A flat scroll moves a chuck's three jaws, and three bevel pinions turn it. Scroll and pinions go in first; this part closes the back and keeps the scroll up to the jaws. The datum is the end of the chuck's central hub, "ahead" is toward the jaws; sizes in mm.

- Hub: 39.98 outside, bore 22, three M3 threads on a Ø31.5 circle, midway between the pinions. The room around it is 71.4 across.
- Scroll: a flat ring, 40.6 to 49 across, 21.5 ahead. It turns, and may float back 0.25 at most.
- Pinions: radial, 120° apart, axes 12 ahead. Each has a Ø9 collar at radii 20.2 to 24.5, then teeth reaching 11.65 from its axis.
- Behind: a flat spigot at 3.5; on the axis a Ø21 boss reaching to 0.5, then a Ø13 screw head.
- Load: the pinions push the scroll forward.
- Greased, some dust. 500 a year.

The scroll offers a flat ring inside the pinions' teeth, so the cover reaches it with a sleeve. The sleeve is 47 mm outside and 40.2 inside, which clears the hub by 0.1 mm and the teeth by 1. At 21.3 mm long it stops 0.2 mm short of the scroll, within the float allowed.

The scroll rubs on the sleeve's end with little force. Cast iron suits that, since its graphite helps when the grease is thin. Plate and sleeve are turned as one piece from bar.

Three notches, 12 mm wide and open in front, let the sleeve slide on over the pinions' collars with 1.5 mm to spare on each side. Their floors lie 6 mm ahead of the hub's end, so the sleeve stays a closed ring there.

The plate is 3 mm thick, which leaves 0.5 mm to the spigot. The screws are therefore countersunk. Its 22 mm bore passes the boss.

The part in build123d (millimetres):

```python
"""Chuck cover. Its sleeve reaches past the pinions and holds the scroll up to the jaws.

z points ahead, from 0 at the chuck's front face; the hub's end, the brief's datum, lies at z = -48.5."""

from math import cos, radians, sin
from build123d import *

CLEAR = {3: 3.4, 4: 4.5, 5: 5.5, 6: 6.6, 8: 9}
CHUCK_BORE = 22
PINIONS = (300, 60, 180)
CAVITY_D = 71.4
HUB_D = 40
HUB_END = -48.5
COVER_T, COVER_SLEEVE, COVER_NOTCH, COVER_CIRCLE = 3, 47, 12, 31.5
SCROLL_BACK = -27
PINION_Z = -36.5


def polar(r, angle):
    return r * cos(radians(angle)), r * sin(radians(angle))


def circle_of(d, n, start=0):
    return [polar(d / 2, start + k * 360 / n) for k in range(n)]


def steps(z, *rows, bore=False, c=0.5, sharp=None):
    """Half outline (r, z) of a stepped shaft or bore from z on; rows are (diameter, end). Outer corners are chamfered by c, but for one diameter."""
    way, points = (-1 if bore else 1), []
    for k, (d, end) in enumerate(rows):
        before, after = (rows[j][0] if 0 <= j < len(rows) else d - 9 * way for j in (k - 1, k + 1))
        points += [(d / 2 - way * c, z), (d / 2, z + c)] if way * (d - before) > 2 * c and d != sharp else [(d / 2, z)]
        points += [(d / 2, end - c), (d / 2 - way * c, end)] if way * (d - after) > 2 * c and d != sharp else [(d / 2, end)]
        z = end
    return points


def section(outside, inside=None):
    """The face to revolve about z, between an outside and a bore."""
    inside = inside or [(0, z) for r, z in (outside[0], outside[-1]) if r]
    with BuildSketch(Plane.XZ) as half:
        Polygon(*outside, *inside[::-1], align=None)
    return half.sketch


def face_at(z):
    return Plane.XY.offset(z)


def from_below(z, places=((0, 0),)):
    """Places for holes into a face at z that looks down."""
    return [Location((x, y, z), (180, 0, 0)) for x, y in places]


COVER_SCREWS = circle_of(COVER_CIRCLE, 3)
COVER_BACK, COVER_FRONT = HUB_END - COVER_T, SCROLL_BACK - 0.2
COVER_OUTSIDE = steps(COVER_BACK, (CAVITY_D - 0.3, HUB_END), (COVER_SLEEVE, COVER_FRONT), c=0.3)
COVER_INSIDE = steps(COVER_BACK, (CHUCK_BORE, HUB_END), (HUB_D + 0.2, COVER_FRONT), bore=True, c=0.3)
NOTCH_FLOOR, COUNTERSINK = PINION_Z - COVER_NOTCH / 2, 6.8

with BuildPart() as cover:
    revolve(section(COVER_OUTSIDE, COVER_INSIDE), Axis.Z)
    with BuildSketch(face_at(NOTCH_FLOOR)), PolarLocations(HUB_D / 2, 3, PINIONS[0]):
        Rectangle(COVER_NOTCH, COVER_NOTCH)
    extrude(amount=COVER_FRONT - NOTCH_FLOOR, mode=Mode.SUBTRACT)
    with Locations(from_below(COVER_BACK, COVER_SCREWS)):
        CounterSinkHole(CLEAR[3] / 2, COUNTERSINK / 2, COVER_T, 90)

result = cover.part
```
